Four M5 posts at (±178, 40/240) must carry a gel cabinet's drawer, with x from the middle, y from the chamber's front and z from the post tops; round each, a 22 mm rubber ring 9 mm high needs pressing to 7 mm. The part holds two ball slides, 35 x 13.1 mm, beside a 357 mm wide drawer, at z 95 on M4 screws at y 60 and 240, and behind the shut drawer's back at y 260 two 16 x 6 mm magnets at x ±95, z 95, a 10 mm switch at x -40, z 95 and an 8 mm socket at x -80, z 53. It passes a 398 mm opening, clears a 33 mm gland at (70, 215), side leads and a cable rolling at x 132 from a clip at (143, 135), lets the drawer's M4 runner screws in from both sides at y 20 and 205, z 95, and the switch's leads through below the switch, and lets the floor below be wiped; each open slide brings about 35 N, 245 mm ahead of its front screw, in 1,000 cabinets a year.

One folded sheet of 3 mm steel joins both slides to the posts, laser cut, bent and powder coated black. Its floor sits on the post tops, so the drawer's load and stops pass from steel to steel, and it presses the rubber rings as it is screwed down.

The side walls stand 357 + 2 x 13.1 = 383.2 mm apart, which gives the slides their side space. An open drawer loads each front slide screw with 35 x (180 + 245) / 180 = 83 N. That acts about 8 mm off the wall's middle, so a 60 mm strip of wall sees 83 x 8 / (60 x 3² / 6) = 7 MPa.

The back wall stands 6 mm behind the drawer, the height of the magnets, and is only 220 mm wide, so that the cable rolls past its end. A 290 x 80 mm window in the floor lets a cloth through, 90 x 50 mm windows in the sides pass the leads, and a 42 mm hole clears the gland. 9 mm holes in the sides pass the 7.6 mm heads of the runner screws, and a 30 mm hole under the switch passes its leads.

The part in OpenSCAD (millimetres):

```openscad
// Cradle. Carries the slides; its back wall carries the drawer's magnets and switch, and the drawer's cable rolls past its end
// Here z = 0 is the table under the cabinet; the post tops lie at z = 87

$fn = 96;
eps = 0.01;

BASE = 2;
HEAVY = 3;
M3 = 3.4;
M5 = 5.5;
ACCESS = 9;
CLINCH_M4 = 5.4;  // hole of an M4 clinch nut or standoff
PLINTH_TOP = 75;
FLOOR_GLAND = [70, 215];  // the one way down into the plinth, sealed and raised off the floor
FLOOR_GLAND_D = 25;
MAGNET_H = 6;
TRAY_X = 178.5;
TRAY_BACK = 260;
TRAY_GLAND = [132, 182];
CLIP_REACH = 11;
CLIP_AT = [TRAY_GLAND[0] + CLIP_REACH, 135];
SLIDE = [13.1, 350, 35];
SLIDE_Z = 182;
SLIDE_OUTER_Y = [60, 240];
SLIDE_INNER_Y = [20, 205];
CRADLE_X = TRAY_X + SLIDE[0];
CRADLE_Y = [12, TRAY_BACK + MAGNET_H];
CRADLE_TOP = 206;
CRADLE_WALL_X = 110;
CRADLE_SCREWS = pairs(178, [40, 240]);
POST = [7.1, 14];
CRADLE_Z = PLINTH_TOP - BASE + POST[1];
DRAWER_MAGNETS = pairs(95, [SLIDE_Z]);
DRAWER_SWITCH = [-40, SLIDE_Z];
WHITE_SOCKET = [-80, 140];

front = CRADLE_Y[0];
back = CRADLE_Y[1];
height = CRADLE_TOP - CRADLE_Z;

// Places on both sides of the middle.
function pairs(x, others) = [for (other = others, side = [-1, 1]) [side * x, other]];

function arc(centre, r, from, to, steps = 24) =
    [for (i = [0:steps]) let (a = from + (to - from) * i / steps) centre + r * [cos(a), sin(a)]];

// Round holes that reach depth to both sides of the XY plane.
module holes(points, d, depth) {
    for (p = points)
        translate(p) cylinder(d = d, h = 2 * (depth + eps), center = true);
}

// A rounded rectangle about its middle.
module frame(width, height, radius) {
    offset(r = radius) square([width - 2 * radius, height - 2 * radius], center = true);
}

// The section of a bent sheet: a floor that runs to -x and a wall that rises at x = 0.
module folded(run, rise, thickness) {
    centre = [-2 * thickness, 2 * thickness];
    polygon(concat(
        [[-run, 0]],
        arc(centre, 2 * thickness, -90, 0),
        [[0, rise], [-thickness, rise]],
        arc(centre, thickness, 0, -90),
        [[-run, thickness]]
    ));
}

difference() {
    union() {
        // floor and side walls
        translate([0, back - 8, CRADLE_Z]) rotate([90, 0, 0])
            linear_extrude(back - 8 - front)
                for (side = [0, 1])
                    mirror([side, 0])
                        translate([CRADLE_X + HEAVY, 0])
                            folded(CRADLE_X + HEAVY + 1, height, HEAVY);
        // back wall
        translate([-CRADLE_WALL_X, back + HEAVY, CRADLE_Z]) rotate([90, 0, 90])
            linear_extrude(2 * CRADLE_WALL_X)
                folded(20 + HEAVY, height, HEAVY);
    }

    // cable windows
    translate([0, 180, CRADLE_Z + 42]) rotate([90, 0, 90])
        linear_extrude(2 * (CRADLE_X + HEAVY + eps), center = true)
            frame(90, 50, 12);

    // the floor is wiped through this one
    translate([0, 75, CRADLE_Z - eps])
        linear_extrude(HEAVY + 2 * eps)
            frame(290, 80, 12);

    // floor
    translate([0, 0, CRADLE_Z]) {
        holes(CRADLE_SCREWS, M5, HEAVY);
        holes([FLOOR_GLAND], FLOOR_GLAND_D + 17, HEAVY);
        holes([CLIP_AT], 4, HEAVY);
    }

    // back wall
    translate([0, back, 0]) rotate([90, 0, 0]) {
        holes(DRAWER_MAGNETS, M3, HEAVY);
        holes([DRAWER_SWITCH], 10.2, HEAVY);
        holes([WHITE_SOCKET], 8.2, HEAVY);
        holes([[DRAWER_SWITCH[0], CRADLE_Z + 40]], 30, HEAVY);
    }

    // slides
    rotate([90, 0, 90]) {
        holes([for (y = SLIDE_OUTER_Y) [y, SLIDE_Z]], CLINCH_M4, CRADLE_X + HEAVY);
        holes([for (y = SLIDE_INNER_Y) [y, SLIDE_Z]], ACCESS, CRADLE_X + HEAVY);
    }
}
```
